This shaft joins a rover's swinging side frame to the body and brings its cables through the pivot. One drawing must serve left and right. Distances run inboard from the side frame's mounting face.

- Side frame: 4 mm wall with a 22 mm pilot hole, four M3 clearance holes on a 22 mm square, and a hole for a 5 mm dowel 16.5 mm from the axis, on the frame's long axis.
- Body wall: outer face at 12, with a 42 mm hole.
- Two ball bearings, bore 25: inner rings end at 14.5 and 51.5.
- A lever sits from 51.5 to 65. Two opposed M5 screws with 3.5 mm dog points enter the shaft at 59, horizontally. The frame's long axis is pitched 36° from horizontal, in opposite senses on the two sides when each is seen from outboard.
- A cable sleeve of 18.9 mm passes right through.
- Loads: 8.8 N m of torque, reversing; 118 N upward, 109 mm outboard of the face.
- 20 a year.

The cable sleeve sets the bore at 19 mm and the bearings set the outside at 25 mm, which leaves a 3 mm wall. Bending at the outer bearing is 118 N x 127 mm = 15 N m, or 15 MPa on that ring, so strength is ample. The dogs decide the material. Each presses on the edge of its hole with 8.8 N m / 25 mm = 350 N, first one way and then the other, and 7075 is harder there than 6061.

It is turned from bar and bored through. A 42 x 7 flange meets the side frame, with a short pilot, four M3 threads and a pressed dowel that takes the torque at about 27 MPa in shear. A 27 mm neck enters the body wall's hole and ends in a shoulder against the outer bearing's inner ring.

Two cross-drillings at plus and minus 36° give each side its own pair of dog holes, so one shaft fits both.

The model, in build123d:

```python
"""Rocker shaft.

The side frame's mounting face is z = 0 and z points outboard, so distances inboard are negative; x lies along the frame's long axis.
SHAFT_FACE and the names that end in _Y are distances from the rover's middle."""

from collections import namedtuple
from math import cos, radians, sin
from build123d import *

def polar(r, angle):
    return r * cos(radians(angle)), r * sin(radians(angle))


def square(a, b, x=0, y=0):
    """The corners of a rectangle a by b about (x, y)."""
    return [(x + i * a / 2, y + k * b / 2) for i in (-1, 1) for k in (-1, 1)]


X = Vector(1, 0, 0)
Z = Vector(0, 0, 1)
UP = (Align.CENTER, Align.CENTER, Align.MIN)
SIDES = {"right": -1, "left": 1}
PITCH = {2.5: 0.45, 3: 0.5, 4: 0.7, 5: 0.8}  # ISO metric coarse
LEAD = 0.4  # lead-in chamfer
SLIP = 0.03  # a pilot, or a journal that is bonded in its bearing, is this much under its hole
DOWEL_UNDER = 0.02
Hole3 = namedtuple("Hole3", "at way d depth thread", defaults=[0])  # thread: its length; d is then the thread's size
HALF_W = 235
PANEL = 3
BEAM = 20
RAIL_Y = HALF_W - PANEL - BEAM / 2
INNER_Y = RAIL_Y - BEAM / 2
Bearing = namedtuple("Bearing", "d D B flange t ring")
Bearing.seat = property(lambda b: b.D - 0.015)  # N7, pressed
Bearing.bonded_seat = property(lambda b: b.D + 0.02)  # G7, for retaining compound
Bearing.gap = lambda b, length: length - 2 * (b.B - b.t)  # between two of them, in a housing of that length
F6805 = Bearing(25, 37, 7, 40, 1.5, 28.6)
ROCKER_Y = 266
APEX_TILT = 36
APEX = 38
APEX_BACK = 4
APEX_PILOT, APEX_SCREWS, APEX_DOWEL, APEX_DOWEL_AT = 22, square(22, 22), (5, 10), (16.5, 0)  # the dowel holds the body's pitch
HOUSING_SPAN = (-15, 19)
SHAFT_BORE, SHAFT_NECK, SHAFT_FLANGE, SHAFT_FLANGE_T = 19, 27, 42, 7
DOG = (3.5, 2.5)
SHAFT_FACE = ROCKER_Y - APEX / 2
LEVER_T = 12
LEVER_Y = 182


def tapped_through(at, way, d, length):
    return Hole3(at, way, d, length, length)


def drill(holes):
    for h in holes:
        with Locations(Plane(h.at, z_dir=h.way)):
            Cylinder(h.d / 2, h.thread or h.depth, align=UP, mode=Mode.SUBTRACT)
            if 0 < h.thread < h.depth:
                core = (h.d - PITCH[h.d]) / 2
                Cylinder(core, h.depth, align=UP, mode=Mode.SUBTRACT)
                with Locations((0, 0, h.depth)):
                    Cone(core, 0, 0.6 * core, align=UP, mode=Mode.SUBTRACT)


def half_section(outside, inside=()):
    """The half section of a round piece: both lists hold (radius, z) with z rising."""
    inside = inside or [(0, outside[0][1]), (0, outside[-1][1])]
    with BuildSketch(Plane.XZ) as section:
        Polygon(*outside, *inside[::-1], align=None)
    return section.sketch


def step(d, z0, z1, start=0, end=0):
    """One diameter of a turned piece, with chamfers at its ends (negative in a bore)."""
    r = d / 2
    return ([(r - start, z0), (r, z0 + abs(start))] if start else [(r, z0)]) + ([(r, z1 - abs(end)), (r - end, z1)] if end else [(r, z1)])


def across(d, z, hole, way=X):
    """A hole square through a tube of diameter d."""
    return Hole3(Z * z - way * (d / 2), way, hole, d)


SHAFT_END, SHAFT_SHOULDER = LEVER_Y - 1 - SHAFT_FACE, INNER_Y + HOUSING_SPAN[1] + F6805.t - SHAFT_FACE
SHAFT_OUTSIDE = (step(F6805.d - SLIP, SHAFT_END, SHAFT_SHOULDER, LEAD) + step(SHAFT_NECK, SHAFT_SHOULDER, -SHAFT_FLANGE_T)
                 + step(SHAFT_FLANGE, -SHAFT_FLANGE_T, 0, LEAD) + step(APEX_PILOT - SLIP, 0, APEX_BACK - 0.5, 0, LEAD))
SHAFT_INSIDE = step(SHAFT_BORE, SHAFT_END, APEX_BACK - 0.5, -0.3, -0.3)
SHAFT_THREADS = [tapped_through((x, y, 0), -Z, 3, SHAFT_FLANGE_T) for x, y in APEX_SCREWS]
SHAFT_DOWEL_HOLE = Hole3((*APEX_DOWEL_AT, 0), -Z, APEX_DOWEL[0] - DOWEL_UNDER, SHAFT_FLANGE_T)
SHAFT_HOLES = [across(F6805.d, LEVER_Y + LEVER_T / 2 - SHAFT_FACE, DOG[0] + 0.1, Vector(polar(1, s * APEX_TILT)))
               for s in SIDES.values()]  # take the dogs of the lever's screws, one pair on the right side and one on the left
outside = SHAFT_OUTSIDE
inside = SHAFT_INSIDE
holes = SHAFT_THREADS + SHAFT_HOLES + [SHAFT_DOWEL_HOLE]

with BuildPart() as piece:
    revolve(half_section(outside, inside), Axis.Z)
    drill(holes)

result = piece.part
```
